- Flat outer face of a wafer box's door; it closes the latch space. 60,000 a year.
- Datum: middle of the face; y down, z inward.
- Recess in the door housing: 341 x 283, 3 deep.
- Port keys enter upright slots 14 x 5.3 at (±129, 0). Turned, each pulls its cam outward with 25 N.
- Port pins, 9 across, 11 long, at (70, -105) and (-70, 105).
- Cams on the key axes, 76 across, z 3.2 to 5.7, turn 90 degrees; their positions must be visible. A 6 wide lug reaching radius 42 stops at 230 and 320 degrees. A sprung 4 mm nose at radius 46.2 rests at 113 and 203 degrees. The second cam is turned by 180.
- Latch arms run up and down from the keys, front faces z 10.
- Housing walls at x ±169.3, y ±140.3 and bulkheads at y ±55 can take windows behind z 11.8. Along the walls the housing's floor is at z 14.5.

The flat face, the key slots and the pin holes are one polycarbonate moulding, 3 mm thick, with 0.2 mm round it in the recess. Ribs on its back are thinner than the face, 1.8 mm for the detents, to limit sink marks.

Arc windows beside each key slot show the cam, but its face is plain there and looks the same at any angle. Its position is read in the key slot: the cam's own slot stands upright behind it when locked and lies across it when open. The arc windows add nothing to that and should be closed, which also stiffens the plate where the key pulls the cam against it. Funnels narrow from 21 mm to a 9.3 mm hole for one pin and a slot along the diagonal for the other, so the pins locate the door without fighting over their spacing.

For each cam there are two stops and two ramps. A ramp leans 26 degrees and crests about 10 degrees before the stop, so the nose draws the cam the rest of the way.

Ten hooks snap into the housing's outer walls. Beside each key the nearest of those lie on its outer side only, so four more stand at x ±102 and catch in the bulkheads, two on the inner side of each cam. Short ribs stop 0.2 mm in front of the latch arms and keep them in their guides.

The model, in CadQuery:

```python
"""Door cover."""

from math import atan2, cos, degrees, radians, sin, tan
import cadquery as cq

PLAY, SNUG, DRAFT, FINE_DRAFT = 0.2, 0.04, 1, 0.6
DOOR_W = 365
DOOR_H = 307
DOOR_R = 13.5
RIM = 12
COVER_T = 3
KEY_TURN = 90
KEY_X, KEY_SLOT, ARC_R, ARC_W, ARC_HALF = 129, (5.3, 14), 27, 16.5, 52
PIN_X, PIN_Y, PIN_HOLE, PIN_DEPTH, FUNNEL = 70, 105, 9.3, 12.5, (21, 15)
TRAY_FLOOR = 14.5
LEDGE = RIM + 1.2
HOOK_W, HOOK_T, HOOK_Z, HOOK_X, HOOK_Y = 12, 1.1, 12, (-85, 0, 85), (-55, 55)
TIE_X = 102  # two more hooks beside each cam catch in the bulkheads and take the key's pull
CAM_R = 38
CAM_T = 2.5
LUG_W = 6
LUG_ANGLE = 230
LEAF_ARC = (64, 113)
ORBIT = 46.2
NOSE_D = 4
DETENT_T, DETENT_L, DETENT_LEAN = 1.8, (8.3, 20), 26  # ramps that draw the cam home over the key's backlash
LATCH_Z = 10
GUIDE_Y = (55, 135)
BULKHEAD_Y = 55
CAM_Z = COVER_T + PLAY


def slope(angle):
    return tan(radians(angle))


def turned(body, angle):
    """The body turned about the z axis."""
    return body.rotate((0, 0, 0), (0, 0, 1), angle)


def make_cover():
    face, barb, cam_back = -LEDGE - 0.3, -LEDGE + 0.5, CAM_Z + CAM_T
    (mouth, throat), pins = FUNNEL, [(PIN_X, -PIN_Y, 0), (-PIN_X, PIN_Y, 0)]
    (peak, tail), foot = DETENT_L, ORBIT + (NOSE_D / 2 + SNUG + DETENT_T / 2) / cos(radians(DETENT_LEAN))
    detent = [(foot - min(along, peak) * slope(DETENT_LEAN), along) for along in (-1, peak, tail)]

    inset = RIM + PLAY
    plate = cq.Sketch().rect(DOOR_W - 2 * inset, DOOR_H - 2 * inset).vertices().fillet(max(DOOR_R - inset, 4))
    cover = cq.Workplane("XY").placeSketch(plate).extrude(COVER_T, taper=DRAFT)

    # key slots (SEMI E62) between arc windows
    slots = cq.Workplane("XY").pushPoints([(KEY_X, 0), (-KEY_X, 0)]).rect(*KEY_SLOT).extrude(COVER_T)
    cover = cover.cut(slots)
    arc_x, arc_y = ARC_R * cos(radians(ARC_HALF)), ARC_R * sin(radians(ARC_HALF))
    window = (
        cq.Workplane("XY")
        .moveTo(arc_x, -arc_y)
        .threePointArc((ARC_R, 0), (arc_x, arc_y))
        .offset2D(ARC_W / 2)
        .extrude(COVER_T)
    )
    for x in (KEY_X, -KEY_X):
        for turn in (0, 180):
            cover = cover.cut(turned(window, turn).translate((x, 0, 0)))

    # funnels lead the registration pins (SEMI E62) into a hole and a slot
    cup = (
        cq.Workplane("XZ")
        .polyline([(0, COVER_T), (mouth / 2 + 0.5, COVER_T), (throat / 2 + 2, 7), (PIN_HOLE / 2 + 3, 10), (PIN_HOLE / 2 + 2.8, PIN_DEPTH + 1.5), (0, PIN_DEPTH + 1.5)])
        .close()
        .revolve(360, (0, 0, 0), (0, 1, 0))
    )
    hole = (
        cq.Workplane("XZ")
        .polyline([(0, 0), (mouth / 2, 0), (throat / 2, COVER_T), (throat / 2 - 0.1, 6), (PIN_HOLE / 2 + 0.05, 8), (PIN_HOLE / 2, PIN_DEPTH), (0, PIN_DEPTH)])
        .close()
        .revolve(360, (0, 0, 0), (0, 1, 0))
    )
    for pin in pins:
        cover = cover.union(cup.translate(pin)).cut(hole.translate(pin))
    pin_slot = (
        cq.Workplane("XY", origin=(-PIN_X, PIN_Y, 6))
        .slot2D(PIN_HOLE + 2.2, PIN_HOLE + 0.2, degrees(atan2(PIN_Y, -PIN_X)))
        .extrude(PIN_DEPTH - 6, taper=FINE_DRAFT)
    )
    cover = cover.cut(pin_slot)

    # detent ramps and stops for each cam, and a rib that keeps each latch arm down
    for way, end in ((-1, 0), (1, KEY_TURN)):
        ramp = (
            cq.Workplane("XY", origin=(0, 0, COVER_T))
            .polyline([(x, -way * y) for x, y in detent])
            .offset2D(DETENT_T / 2)
            .extrude(cam_back - COVER_T)
        )
        stop = (
            cq.Workplane("XY", origin=(CAM_R + 2.5, way * (LUG_W + SNUG), COVER_T))
            .rect(3, LUG_W)
            .extrude(cam_back - COVER_T)
        )
        for body, angle in ((ramp, LEAF_ARC[1] + end), (stop, LUG_ANGLE + end)):
            body = turned(body, angle).translate((KEY_X, 0, 0))
            cover = cover.union(body).union(turned(body, 180))
    ribs = (
        cq.Workplane("XY", origin=(0, 0, COVER_T))
        .rarray(2 * KEY_X, 2 * (GUIDE_Y[1] - 1), 2, 2)
        .rect(16, 2)
        .extrude(LATCH_Z - PLAY - COVER_T, taper=DRAFT)
    )
    cover = cover.union(ribs)

    # hooks that snap into the housing's wall and bulkheads
    hook = (
        cq.Workplane("XZ")
        .polyline([(face - HOOK_T - 0.2, COVER_T), (face, COVER_T), (face, HOOK_Z), (barb, HOOK_Z), (barb, HOOK_Z + 0.5), (face - 0.2, TRAY_FLOOR - 0.3), (face - HOOK_T, TRAY_FLOOR - 0.3)])
        .close()
        .extrude(HOOK_W / 2, both=True)
    )
    sides = (
        (DOOR_H / 2, (90, 270), HOOK_X),
        (DOOR_W / 2, (0, 180), HOOK_Y),
        (BULKHEAD_Y - 0.7 + LEDGE, (90, 270), (-TIE_X, TIE_X)),
    )
    for edge, turns, places in sides:
        for turn in turns:
            for at in places:
                cover = cover.union(turned(hook.translate((edge, at, 0)), turn))
    return cover


result = make_cover()
```
